To prove an earth-fault relay on site, a known current of about 200 mA is sent once round the section of a ring coil, where it imitates a leak. Positions are from the window's centre, in mm: x across, y up, z along the window. The coil fills radii of 59.6 to 78.4 and z from -15.5 to 15.5.

The current enters and leaves through two terminal posts whose lower ends lie at x = ±44, y = 70.5, z = -17. Each has a solder hole there, 1 mm wide and 3 mm deep, opening downward. The coil's own leads run at x = ±5.3, y = 80 from z = 0 to 17, and then outward to the sides. Resin is cast round everything; its window surface is at radius 55 and its top at y = 84.6, and 3 mm of cover is wanted. 6,000 a year.

One pass round the section makes the test current act like an equal leak, so a single enamelled copper wire does the job. At 0.8 mm it enters the 1 mm solder holes and carries 200 mA at only 0.4 A/mm².

From one post the wire slants to the middle behind the coil. It passes through the ring at y = 58.7, rises in front, returns over the top at y = 80 and slants to the other post.

At y = 58.7 it has 0.5 mm to the coil and just over 3 mm to the window's surface. Above, about 4 mm of resin covers it. Along x = 0 it keeps more than 4 mm from the coil's leads on both sides.

The wire is cut and bent to shape, with 1.6 mm radii at its centre line to spare the enamel. The last 3 mm at each end, which enter the posts, are stripped and tinned, as solder does not take on enamel. It is sprung open to go round the coil.

CAD program (FreeCAD, mm):

```python
"""Test winding."""

import math

import FreeCAD as App
import Part
from FreeCAD import Vector

WIDTH = 170
POST_PITCH = 88
POST_ROWS = 34
POST_PROUD = 4.5
POST_L = 19
SOLDER_DEPTH = 3
CASE_R = 1.2
WIRE_D = 0.8
LEAD_Y, LEAD_DROP, TEST_Y = 80, 4, 58.7
WIRE_R = CASE_R + WIRE_D / 2
POST_TOP = WIDTH / 2 + POST_PROUD


def into_post(side, row):
    """A wire's end, from the floor of a post's solder hole downward."""
    x, y, z = side * POST_PITCH / 2, POST_TOP - POST_L, row * POST_ROWS / 2
    return [Vector(x, y + SOLDER_DEPTH, z), Vector(x, y - LEAD_DROP, z)]


def test_points():
    z = POST_ROWS / 2
    return [
        *into_post(-1, -1),
        Vector(0, TEST_Y, -z),
        Vector(0, TEST_Y, z),
        Vector(0, LEAD_Y, z),
        Vector(0, LEAD_Y, -z),
        *into_post(1, -1)[::-1],
    ]


def rounded_path(points, radius):
    """A wire through the points, with an arc at each corner."""
    edges = []
    start = points[0]
    for before, corner, after in zip(points, points[1:], points[2:]):
        back = (before - corner).normalize()
        ahead = (after - corner).normalize()
        half = back.getAngle(ahead) / 2
        inward = (back + ahead).normalize()
        setback = radius / math.tan(half)
        arc_start = corner + back * setback
        arc_mid = corner + inward * (radius / math.sin(half) - radius)
        arc_end = corner + ahead * setback
        edges.append(Part.LineSegment(start, arc_start).toShape())
        edges.append(Part.Arc(arc_start, arc_mid, arc_end).toShape())
        start = arc_end
    edges.append(Part.LineSegment(start, points[-1]).toShape())
    return Part.Wire(edges)


points = test_points()

path = rounded_path(points, WIRE_R)

profile = Part.Wire([Part.Circle(points[0], Vector(0, -1, 0), WIRE_D / 2).toShape()])
result = path.makePipeShell([profile], True, False)
Part.show(result)
```
